Each side of a 1,500 kg warehouse vehicle hangs on a pivot shaft that sticks out sideways from the chassis. This part holds that shaft.
- Datum: the pivot axis, 55 mm above the floor plate on which the part stands.
- The shaft has an 88 mm flange with a 25 mm pilot, 10 mm long, and four M8 screws on a 70 mm circle. It must sit square to the vehicle within what machining gives, not welding.
- A cross wall meets the part 90 mm behind the axis; a rib meets its inner face 70 mm ahead.
- A 25 mm lift shaft, 32 mm ahead of the axis and 52 mm above it, is pushed in and drawn out sideways past this part.
- Load: 8.5 kN upward with 650 N m of bending at the flange, and about 1 kN m when a wheel strikes a sill.
- Needed: 600 a year, left and right.

The bending sets the thickness. At 1 kN m, tipping about the flange's edge, each of the two far screws pulls about 6.7 kN, so I want a good length of M8 thread. I use 12 mm S355, laser-cut, which leaves 11 mm after a 1 mm spot-face.

The plate is 180 mm long and 107 mm high, so it reaches from the cross wall to past the rib and is held at both ends. Two tabs locate it in the floor plate. The 25 mm bore and the 90 mm spot-face are machined after welding, since that is when the seat can be made square.

The lift shaft's axis falls on the top edge, so a half-round notch of 14 mm radius lets it slide by with 1.5 mm clearance. It stays 2 mm clear of the spot-face. I cut the same notch on the other side of the axis too, and one piece then serves left and right.

CAD program (build123d, mm):

```python
"""Pivot cheek. Spans from the cross wall to a rib; it is notched for the rear lift shaft, alike for either side.

Y is up and counts from the ground: the pivot axis is at X = 0, Y = 85, and the floor plate's top at Y = 30.
Z = 0 is the middle of the thickness, and +Z looks outward, to the shaft's flange."""

import math
from build123d import *

def sin(degrees):
    return math.sin(math.radians(degrees))


def cos(degrees):
    return math.cos(math.radians(degrees))


def polar(radius, angle, centre=(0, 0)):
    return centre[0] + radius * cos(angle), centre[1] + radius * sin(angle)


def bolt_circle(diameter, count, start=0):
    return [polar(diameter / 2, start + 360 * k / count) for k in range(count)]


SIDES = (1, -1)  # left, right
LEAD_IN = 0.4  # chamfer at the mouth of a seat
BASE_Z, BASE_T = 25, 5
BASE_TOP = BASE_Z + BASE_T
WEB = 8
SLAB = 12
SPINE_Y = 172
CROSS_X = -240
FRONT_X = 375
BULKHEAD_X = -404
MOTOR_WALL_Y = 15
CHEEK_Y = 292
CHEEK_TOP = 137
RIB_X = -80
TAB_L = 20
TAB_H = 4
PIVOT_X = -150
PIVOT_Z = 85
STUB_L = 60
PIVOT_FLANGE_D = 88
PIVOT_FLANGE_T = 14
PIVOT_PILOT_D = 25
PIVOT_HOLES = bolt_circle(70, 4, 45)
SPOT = 1
ROCKER_Y, BEAM_X = (wall - SPOT + PIVOT_FLANGE_T + STUB_L / 2 for wall in (CHEEK_Y, FRONT_X))
STOP_ARM = 115
STOP_REACH = 15
PLATE_T = 12
MAT_T = 3
PLATE_TOP = 346
PLATE_Z = PLATE_TOP - MAT_T - PLATE_T
RING_H = 28
RING_STEP = 8
SEAT = 1
CARRIER_T = 20
CARRIER_TOP = PLATE_Z - RING_H - RING_STEP + 2 * SEAT
CARRIER_Z = CARRIER_TOP - CARRIER_T
STROKE = 60
ARM = 60
LINK = 75
SHAFT_D = 25
SWING = math.degrees(math.asin(STROKE / 2 / ARM))
LUG_X = 170
LUG_DROP = 35
LUG_Z = CARRIER_Z - LUG_DROP
SHAFTS = [(s * LUG_X + ARM * cos(SWING), LUG_Z - LINK - STROKE / 2) for s in SIDES]  # front, rear


def holes(points, d, plane=Plane.XY, depth=None):
    with Locations(*[plane.location * Pos(p) for p in points]):
        Hole(d / 2, depth)


def seats(points, d, plane):
    """Reamed or bored through, with a lead-in at the plane."""
    with Locations(*[plane.location * Pos(p) for p in points]):
        CounterSinkHole(d / 2, d / 2 + LEAD_IN, counter_sink_angle=90)


def outline(*points):
    """A closed outline through (x, y) or (x, y, corner radius)."""
    with BuildSketch() as sketch:
        ordered = points if sum(a[0] * b[1] - b[0] * a[1] for a, b in zip(points, points[1:] + points[:1])) > 0 else points[::-1]
        Polygon(*[p[:2] for p in ordered], align=None)
        for x, y, radius in (p for p in points if len(p) == 3):
            fillet(sketch.vertices().sort_by_distance((x, y, 0))[0], radius)
    return sketch.sketch


def symmetric(*half):
    """An outline from its right half."""
    return outline(*half, *[(-p[0], *p[1:]) for p in half[::-1]])


def moved(points, x, y, heading=0):
    return [(x + u * cos(heading) - v * sin(heading), y + u * sin(heading) + v * cos(heading)) for u, v in points]


RIB_L, BEAM_STOP_L = CHEEK_Y - SLAB - SPINE_Y - WEB, BEAM_X + STOP_REACH - FRONT_X
WALLS = {  # gauge; where its tabs lie along it; x, y and heading of each copy
    "Spine": (WEB, (-140, 220), [(0, s * (SPINE_Y + WEB / 2), 0) for s in SIDES]),
    "Cross wall": (WEB, (-240, 240), [(CROSS_X - WEB / 2, 0, 90)]),
    "Front wall": (SLAB, (-75, 75), [(FRONT_X - SLAB / 2, 0, 90)]),
    "Bulkhead": (WEB, (-110, 110), [(BULKHEAD_X - WEB / 2, 0, 90)]),
    "Tail wall": (WEB, (-380, -280), [(0, s * (SPINE_Y + WEB / 2), 0) for s in SIDES]),
    "Motor wall": (SLAB, (-380, -280), [(0, MOTOR_WALL_Y + SLAB / 2, 0)]),
    "Pivot cheek": (SLAB, (-32, 32), [(PIVOT_X, s * (CHEEK_Y - SLAB / 2), 90 + s * 90) for s in SIDES]),
    "Rib": (WEB, (0,), [(RIB_X, s * (SPINE_Y + WEB + RIB_L / 2), s * 90) for s in SIDES]),
    "Beam stop": (SLAB, (0,), [(FRONT_X + BEAM_STOP_L / 2, s * STOP_ARM, 0) for s in SIDES])}


def tabs(name):
    with Locations(*[(x, BASE_TOP) for x in WALLS[name][1]]):
        Rectangle(TAB_L, 2 * TAB_H)


def pivot_seat():
    """Spot-faced, bored and tapped for a pivot shaft's flange after welding."""
    holes([(0, PIVOT_Z)], PIVOT_FLANGE_D + 2, Plane.XY.offset(SLAB / 2), SPOT)
    seats([(0, PIVOT_Z)], PIVOT_PILOT_D, Plane.XY.offset(SLAB / 2 - SPOT))
    holes(moved(PIVOT_HOLES, 0, PIVOT_Z), 8)


half = PIVOT_X - CROSS_X
with BuildPart() as part:
    with BuildSketch():
        add(symmetric((half, BASE_TOP), (half, CHEEK_TOP)))
        tabs("Pivot cheek")
        with Locations(*[(s * (SHAFTS[1][0] - PIVOT_X), SHAFTS[1][1]) for s in SIDES]):
            Circle(SHAFT_D / 2 + 1.5, mode=Mode.SUBTRACT)
    extrude(amount=SLAB / 2, both=True)
    pivot_seat()

result = part.part
```
